A trimmer's 30 cc engine needs its rear closed. From the crank's middle, x points to the carburettor, y up the cylinder, −z rearward.
- Meets the front cover at z = −25, 152 mm wide, top at y = 150. Muffler (−x), carburettor (+x) and tank (below y = 0) need open sides.
- Recoil starter: 80 mm body, feet at z = −72; M5 screws at (±50, 14) and (±36, −32) into crankcase posts that end at z = −47.
- Starter grip: x ±28, y 46 to 72, front face at z = −74; at least 18 mm for fingers behind it.
- Tank cushions: 23 mm, 7 long, from z = −69 rearward at (±26, −69).
- Primer: 14 mm hole at (48, 48).
- Muffler guard's ear: 4.2 mm screw at (−55, 88), seat z = −64.
- Hot air from the fins, which end at z = −34, needs 1,800 mm² of outlet.
- No resonance below 175 Hz; 60,000 a year.

Hot air, a pulled starter and engine vibration call for PA6-GF30, injection moulded with 2.5 mm walls and a 3 mm back. It draws off along z; the side openings run out at the seam.

Behind the starter's grip I sink a hollow 68 mm wide to z = −54, which gives fingers 20 mm. Its floor faces the fins, so the air leaves there, through six slots of 60 x 6 mm: about 2,100 mm².

Four 11.5 mm bosses fill the 25 mm between starter feet and crankcase posts. The screws clamp straight through them and don't bend the back.

A wide, flat back would drum. Six ribs, 2.2 mm thick and 20 mm high, run from the upper bosses to the hollow, the hood and the lower bosses. The first resonance is then an estimated 212 Hz, to be tested.

The tank's cushions sit in short round sockets, and the guard's ear in a scoop with its own screw boss.

The model, in CadQuery:

```python
"""Rear cover."""

from math import copysign, cos, hypot, radians, sin, tan
import cadquery as cq

WALL = 2.5  # moulded walls


def both(*spots):
    """Each spot and its mirror image."""
    return [(side * x, y) for x, y in spots for side in (1, -1)]


STARTER_SCREWS = both((50, 14), (36, -32))
POST_TOP = 47
GUARD_EAR = (-55, 88)
EAR_SEAT = -64
TANK_PEGS = both((26, -69))
CUSHION_D = 23
CUSHION_L = 7
PRIMER_AT = (48, 48)
SEAM = -25
REAR_FACE = -72
COVER_MID = 45
REAR_ROWS = ((SEAM, 76, 150, -88), (-45, 74, 140, -87), (-60, 71, 128, -86), (REAR_FACE, 67, 115, -85))
DIMPLE_AT, DIMPLE_R = (63.5, 139.5, -43), 16
HOLLOW_HALF, HOLLOW_Y, HOLLOW_Z = 34, 47, -54  # finger room behind the starter's grip
REAR_RIBS, REAR_RIB_T, REAR_RIB_TOP = ((35, 53), (68, 90), STARTER_SCREWS[2]), 2.2, -49  # ribs from the upper bosses to hollow, hood and lower bosses brace the rear cover


def boss(d, z0, z1, at=((0, 0),), draft=0):
    """Round bosses, d across at z0, that narrow toward z1."""
    h = abs(z1 - z0)
    start, way = cq.Vector(0, 0, 0), cq.Vector(0, 0, copysign(1, z1 - z0))
    if draft:
        post = cq.Solid.makeCone(d / 2, d / 2 - h * tan(radians(draft)), h, start, way)
    else:
        post = cq.Solid.makeCylinder(d / 2, h, start, way)
    return cq.Workplane("XY", origin=(0, 0, z0)).pushPoints(at).eachpoint(lambda loc: post.moved(loc), True)


def pad(outline, z0, z1, r=0, draft=0, on="XY"):
    """A polygon with round corners, drawn at z0, that narrows toward z1."""
    sketch = cq.Sketch().polygon([*outline, outline[0]])
    if r:
        sketch = sketch.vertices().fillet(r)
    return cq.Workplane(on).workplane(offset=z0).placeSketch(sketch).extrude(z1 - z0, taper=draft)


def rect(x0, x1, y0, y1):
    return [(x0, y0), (x1, y0), (x1, y1), (x0, y1)]


def hull(rows, wall=0, full=(2.9, 4), mid=COVER_MID):
    """A smooth body through (z, half width, top, bottom) sections; wall moves its skin inward."""
    wires = []
    for k, (z, *sizes) in enumerate(rows):
        a, b = rows[max(k - 1, 0)], rows[min(k + 1, len(rows) - 1)]
        half, top, bottom = (s - copysign(1, s) * wall * hypot(1, (q - p) / (b[0] - a[0])) for s, p, q in zip(sizes, a[1:], b[1:]))
        points = []
        for t in range(-90, 270, 15):
            c, s = cos(radians(t)), sin(radians(t))
            n = full[s < 0]
            reach = (abs(c) ** n + abs(s) ** n) ** (-1 / n)
            points.append(cq.Vector(half * c * reach, mid + s * reach * (top - mid if s > 0 else mid - bottom), z))
        wires.append(cq.Wire.assembleEdges([cq.Edge.makeSpline(points, periodic=True, parameters=list(range(25)))]))
    return cq.Workplane(obj=cq.Solid.makeLoft(wires))


def starter_hollow(wall=0):
    return pad(rect(-HOLLOW_HALF - wall, HOLLOW_HALF + wall, HOLLOW_Y - wall, 170), REAR_FACE, HOLLOW_Z + wall, 6 + wall, 2)


def ear_scoop(wall=0):
    x, y = GUARD_EAR
    return pad(rect(-90, x + 7 + wall, y - 8 - wall, y + 8 + wall), REAR_FACE, EAR_SEAT + wall, 4 + wall, 2)


skin = (
    hull(REAR_ROWS)
    .cut(starter_hollow())
    .cut(ear_scoop())
    .union(boss(CUSHION_D + 5, REAR_FACE, REAR_FACE + 3 - CUSHION_L, TANK_PEGS, 2))
    .cut(cq.Workplane("XY", origin=DIMPLE_AT).sphere(DIMPLE_R))  # round recess on the shoulder, shallow enough to leave the mould
)

room = (
    hull(REAR_ROWS, WALL)
    .cut(pad(rect(-100, 100, -100, 160), REAR_FACE - 1, REAR_FACE + 3))
    .cut(starter_hollow(WALL))
    .cut(ear_scoop(WALL))
    .cut(boss(8.5, EAR_SEAT, EAR_SEAT + 11, [GUARD_EAR], 1))
)

ribs = cq.Workplane("XY")
for root, end in zip(both(STARTER_SCREWS[0]) * len(REAR_RIBS), both(*REAR_RIBS)):
    run = cq.Vector(*end) - cq.Vector(*root)
    along = cq.Plane(origin=(*root, 0), xDir=run, normal=(0, 0, 1))
    ribs = ribs.union(pad(rect(0, run.Length, -REAR_RIB_T / 2, REAR_RIB_T / 2), REAR_FACE + 3, REAR_RIB_TOP, draft=0.6, on=along))
ribs = ribs.intersect(skin)

cover = skin.cut(room)

# Room for muffler, carburettor and tank.
cover = cover.cut(pad(rect(-100, 0, REAR_FACE + 3, 0), -90, 90, on="YZ"))
for side in (1, -1):
    cover = cover.cut(pad([(0, 0), (0, REAR_FACE + 3), (2, REAR_FACE + 3), (6, -62), (83, -62), (86, 0)], side * 40, side * 90, on="YZ"))
toward_left = cq.Plane(origin=(0, 0, 0), xDir=(0, 1, 0), normal=(-1, 0, 0))  # its y points rearward, along −z
cover = cover.cut(pad([(0, 0), (102, 0), (99, 46), (0, 46)], 20, 90, 8, 1, toward_left))

cover = cover.union(ribs).union(boss(11.5, REAR_FACE, -POST_TOP, STARTER_SCREWS, 1))
for y in range(54, 110, 11):  # cooling air leaves here
    cover = cover.cut(pad(rect(-30, 30, y - 3, y + 3), HOLLOW_Z + WALL, HOLLOW_Z, 2.5))
cover = (
    cover.cut(boss(81, REAR_FACE, REAR_FACE + 3))
    .cut(boss(CUSHION_D, REAR_FACE + 3, REAR_FACE + 3 - CUSHION_L, TANK_PEGS, 1))
    .cut(boss(14, REAR_FACE, REAR_FACE + 3, [PRIMER_AT]))
    .cut(boss(6.2, -POST_TOP, REAR_FACE, STARTER_SCREWS, 0.6))
    .cut(boss(3.5, EAR_SEAT + 11, EAR_SEAT, [GUARD_EAR], 0.55))
)

result = cover
```
